A swinging wheel arm on a delivery robot is stopped by a polyurethane buffer, and this part holds the buffer out from the frame. The frame offers an upright steel tube, 42 mm outside with a 2 mm wall, which may be drilled to suit. Measured level from the tube's axis, the buffer's foot must stand at 90 mm. The buffer is 20 mm across and has an M6 stud 10 mm long. The arm strikes it along its axis with up to 1.5 kN, shock included. The place is open to road splash, and 80 are needed a year.

The part is a short strut in pure push, so a turned bar of S235 does it and welds readily to the tube. The head is 20 mm across, to back the whole buffer. 1,500 N over the 201 mm² of the 16 mm shank is only 7.5 MPa, so strength doesn't set the size.

The shank passes through both walls of the tube, which keeps the strut square to it while it is welded. It is 45 mm long and so stands 3 mm out at the back, where a weld can run round it. The shoulder stops against the near wall, and the 69 mm head puts the buffer's foot at 21 + 69 = 90 mm. The M6 thread is 13 mm deep for the 10 mm stud. A 1 mm chamfer on the tail helps it find the second hole. The round tube falls up to 2.5 mm away from the flat shoulder, so a weld runs round there too and keeps splash out of the tube. The seat is then painted with the frame, its thread plugged.

The model, in CadQuery:

```python
"""Buffer seat. Origin on the shoulder, 21 from the tube's axis; +Z points to the buffer."""

import math
import cadquery as cq

PITCH = {3: 0.5, 4: 0.7, 5: 0.8, 6: 1, 6.35: 1.27, 8: 1.25, 10: 1, 12: 1.75, 16: 1.5, 22: 1.5}
SPACER_EDGE = 0.3
POST_D = 42
SEAT_SHANK = 16
SEAT_D = 20
SEAT_L = 69
SEAT_THREAD = 13


def tap_drill(d):
    return math.ceil(10 * (d - PITCH[d]) - 0.01) / 10


SEAT_TAIL = -POST_D - 3
SEAT_BACK = [(SEAT_D / 2, 0), (SEAT_SHANK / 2, 0), (SEAT_SHANK / 2, SEAT_TAIL + 1), (SEAT_SHANK / 2 - 1, SEAT_TAIL)]

result = (
    cq.Workplane("XZ")
    .polyline([(0, SEAT_L), (SEAT_D / 2 - SPACER_EDGE, SEAT_L), (SEAT_D / 2, SEAT_L - SPACER_EDGE), *SEAT_BACK, (0, SEAT_TAIL)])
    .close()
    .revolve(360, (0, 0, 0), (0, 1, 0))
    .faces(">Z").workplane(origin=(0, 0, SEAT_L))
    .hole(6, SEAT_THREAD)
    .faces(">Z").workplane(origin=(0, 0, SEAT_L))
    .hole(tap_drill(6), SEAT_THREAD + 2 * PITCH[6])
)
```
